- The front of a fighting robot's head. Spectacle counts: it should read as a fierce face from the ringside.
- Datum: the head's centreline at the deck it stands on; z up.
- It fits between two side walls 87 mm apart. The head's top plate meets its rear face at z 51 to 52.5.
- Bars behind it offer one M2 thread at z 2 and one at z 49, both on the centreline. The top plate rests on the upper bar.
- A circuit board lies behind at z 12.5 to 14.1. A USB plug must reach its front edge, on the centreline, from outside.
- A blow on top of the head can put 68 N downwards on the upper screw.
- Forty a year.

The face is a flat plate of 1.5 mm aluminium, 87 x 52.5 mm. Laser cutting makes eyes and teeth at no tooling cost, so the expression is all in the openings: two slanted eyes and a wide mouth with pointed teeth. The mouth's open middle lies in front of the board and lets the USB plug in.

The openings must leave a path for the blow from above. It runs down a 7 mm strip between the eyes, into a band between eyes and mouth, and out to a 5.5 mm strip at each edge. The band is 12 mm high in the middle and spans 76 mm. Taken as a simple beam, it sees 68 x 76 / 4 / (1.5 x 12² / 6) = 36 MPa.

The lower edge stands on the deck. Two countersunk screws hold the plate, so its side edges have no fastening of their own.

The model, in OpenSCAD:

```openscad
// Face, drawn flat: y runs up, and the deck that it stands on is at y = 83.5, the brief's z = 0. Its front is on top.

$fn = 96;
eps = 0.01;

T = 1.5;                            // thickness of the sheet
BAR = 4;                            // square corner bar
INSET = BAR / 2;                    // from a wall to the screws in its corner bar
M2_HOLE = 2.2;
SUNK_HEAD = 3;                      // JCIS 10-70 type 1 countersunk head, M2
DECK = 82;
HEAD_HALF = 43.5;
HEAD_FOOT = DECK + T;
HEAD_TOP = 134.5;
HEAD_WALL_ROW = [HEAD_FOOT + INSET, HEAD_TOP - INSET];
FACE_SCREWS = [for (z = HEAD_WALL_ROW) [0, z]];

function out(angle) = [cos(angle), sin(angle)];

// Direction of the outward normal of the edge from p to q.
function normal(p, q) = atan2(q.y - p.y, q.x - p.x) - 90;

// The arc that rounds corner c, between corners p and q.
function bend(p, c, q) =
    let (
        before = normal(p, c),
        turn = (normal(c, q) - before + 360) % 360,
        sweep = turn > 180 ? turn - 360 : turn,
        radius = turn > 180 ? -c[2] : c[2],
        centre = [c.x, c.y] - out(before + sweep / 2) * radius / cos(sweep / 2),
        steps = ceil(abs(sweep) * $fn / 360)
    )
    [for (i = [0 : steps]) centre + out(before + sweep * i / steps) * radius];

// An outline, counter-clockwise through rounded corners [x, y, radius].
module outline(corners) {
    n = len(corners);
    polygon([
        for (k = [0 : n - 1])
            each bend(corners[(k + n - 1) % n], corners[k], corners[(k + 1) % n])
    ]);
}

function flipped(corners) =
    [for (i = [len(corners) - 1 : -1 : 0]) [-corners[i].x, corners[i].y, corners[i][2]]];

// An outline from its +x half, given from the bottom up.
module symmetric(half) {
    outline(concat(half, [for (c = flipped(half)) if (c.x != 0) c]));
}

// For M2 countersunk screws.
module sunk_holes(points, thickness = T) {
    sink = (SUNK_HEAD - M2_HOLE) / 2;
    for (p = points) translate(p) {
        translate([0, 0, -eps])
            cylinder(h = thickness + 2 * eps, d = M2_HOLE);
        translate([0, 0, thickness - sink])
            cylinder(h = sink + eps, r1 = M2_HOLE / 2, r2 = SUNK_HEAD / 2 + eps);
    }
}

eye = [[3.5, 120.5, 1.5], [38, 113.5, 1.5], [38, 132, 1.5], [3.5, 126.5, 1.5]];
mouth = [
    [24.5, 93.5, 1], [30, 103, 0.8], [35, 93.5, 1], [38, 93.5, 1], [38, 104, 1],
    [25.5, 105, 1], [21, 94.5, 0.8], [14.5, 106.5, 2], [0, 108.5, 20]
];

difference() {
    linear_extrude(height = T)
        difference() {
            translate([-HEAD_HALF, HEAD_FOOT])
                square([2 * HEAD_HALF, HEAD_TOP + T - HEAD_FOOT]);
            outline(eye);
            outline(flipped(eye));
            symmetric(mouth);
        }
    sunk_holes(FACE_SCREWS);
}
```
